Twelve lithium cells lie crosswise in a drone's battery box, and a pair of identical holders keeps them apart, one near each end of the cells. A cell is 21.5 mm across, 70.2 mm long and weighs 69 g. Welded links fix the centres. Measured from the group's middle, x toward the lid, the lower row runs from x = -62.7 to 51.3 and the upper from -51.3 to 62.7, in steps of 22.8 mm; the rows are 9.87 mm below and above the middle. The box is 44.4 mm high inside. Its top front edge is bevelled by 9 mm. Cells warm up in use, and air should reach them; the holder must stop burning by itself once a flame is taken away. Landings double the weight. At two per pack we need 240 a year.

The fixed centres leave only 22.8 - 21.5 = 1.3 mm between cells, so the walls must be thin. I print the holder in flame-retardant ABS with walls of two beads, 0.9 mm.

The bays are hexagons, 21.9 mm across flats, which gives a cell 0.2 mm a side for glue. A round cell touches a hexagon only along its flats, so the corners stay open as air passages between the cells. Neighbouring bays share a wall.

The holder is 15 mm thick along the cells. Twelve cells at twice their weight come to about 16 N, or 8 N a holder. Top and bottom are cut flat to 43.9 mm, which slides into the box with 0.25 mm a side. The upper row starts 11.4 mm further back than the lower, so the stepped front end stays behind the box's bevel.

The part in build123d (millimetres):

```python
"""Cell holder. A honeycomb with walls of two beads; air passes in its corners."""

import math
from build123d import *

BOX_H = 47
BOX_WALL = 1.3
BOX_L = 160.6
CELL_BAY = 21.9
CELL_PITCH = 22.8
HOLDER_WALL = 0.9
HOLDER_T = 15
CELL_RISE = CELL_PITCH * math.sin(math.radians(60))
CELLS = [((k - 2.75 + row / 2) * CELL_PITCH, (row - 0.5) * CELL_RISE) for row in (0, 1) for k in sorted(range(6), reverse=not row)]

with BuildSketch() as bays:
    with Locations(*CELLS):
        RegularPolygon(CELL_BAY / 2, 6, major_radius=False, rotation=30)
    Rectangle(BOX_L, CELL_RISE + CELL_BAY, mode=Mode.INTERSECT)
with BuildPart() as holder:
    with BuildSketch():
        with Locations(*CELLS):
            RegularPolygon(CELL_BAY / 2 + HOLDER_WALL, 6, major_radius=False, rotation=30)
        Rectangle(BOX_L, BOX_H - 2 * BOX_WALL - 0.5, mode=Mode.INTERSECT)
        add(bays.sketch, mode=Mode.SUBTRACT)
    extrude(amount=HOLDER_T / 2, both=True)

result = holder.part
```
